Wires for a robot's wrist run along the forearm's roll axis, through the middle of a hollow reducer whose input spins at up to 2,300 rpm. Something must keep the wires off it.

All distances are from the front face of the output ring, backwards:
- The ring turns with the forearm. It has a 34.2 mm bore and three M3 threads on a 44 mm circle in its front face.
- From 14 to 83.5 mm lies the spinning bore, 36 mm across. Screw heads spin round it as far as 87.5 mm.
- At 97.6 mm a fixed plate begins, with a 39 mm hole for the wires.
- The wires are loose and greased, and twist by 180° each way. They need at least 28 mm.
- It is fitted from the front.
- 1,000 a year.

The tube is fixed to the output ring, so it turns with the forearm and the wires rub on it only as they twist. I turn it from acetal rod: it is slippery, doesn't cut insulation, and does no harm if it ever touches the spinning bore.

The outside is 34 mm, which leaves 1 mm all round in the 36 mm bore. A 2 mm wall gives 30 mm for the wires. The tube reaches back 93.65 mm, about 6 mm past the last spinning screw head and 4 mm short of the fixed plate.

At the front a flange, 52 mm across and 3 mm thick, lies on the ring, with three 3.4 mm holes for the M3 screws. The mouths are chamfered inside, 1.5 mm at the flange and 0.8 mm at the rear, because the wires bend over these edges.

The part in CadQuery (millimetres):

```python
"""J4 cable tube."""

import cadquery as cq

CLEAR = {3: 3.4, 4: 4.5, 5: 5.5, 6: 6.6, 8: 9, 10: 11, 12: 13.5, 14: 15.5, 16: 18}
TAPPED_PLATE = 6.35
J4_GEAR_BORE = 36
J4_GEAR_HUB_Z = -39.5
PULLEY_FACE = 11
PULLEY_SEAT = 6
BELT_AHEAD, BELT_BEHIND = 24, PULLEY_SEAT - PULLEY_FACE / 2  # to the middle of a belt from its motor's face, and from its reducer's hub
J4_SEAT_X = 180
J4_MOTOR_X = J4_SEAT_X + J4_GEAR_HUB_Z - BELT_BEHIND - BELT_AHEAD
RING_X = 202
RING_T = 14
SLEEVE_OD = J4_GEAR_BORE - 2
SLEEVE_SCREW_SIZE = 3
SLEEVE_SCREW_GRIP = 3
SLEEVE_SCREW_FACE_X = RING_X + RING_T + 4
SLEEVE_SCREW_PCD = SLEEVE_OD + 10

r, length = SLEEVE_OD / 2, SLEEVE_SCREW_FACE_X - J4_MOTOR_X - TAPPED_PLATE - 4

tube = (
    cq.Workplane("XZ")
    .polyline([
        (r - 2, -length + 0.8),
        (r - 2 + 0.8, -length),
        (r - 0.5, -length),
        (r, -length + 0.5),
        (r, 0),
        (r + 9, 0),
        (r + 9, SLEEVE_SCREW_GRIP - 0.4),
        (r + 9 - 0.4, SLEEVE_SCREW_GRIP),
        (r - 2 + 1.5, SLEEVE_SCREW_GRIP),
        (r - 2, SLEEVE_SCREW_GRIP - 1.5),
    ])
    .close()
    .revolve(360, (0, 0, 0), (0, 1, 0))
    .faces(">Z")
    .workplane(origin=(0, 0, 0))
    .polarArray(SLEEVE_SCREW_PCD / 2, 0, 360, 3)
    .hole(CLEAR[SLEEVE_SCREW_SIZE])
)

result = tube
```
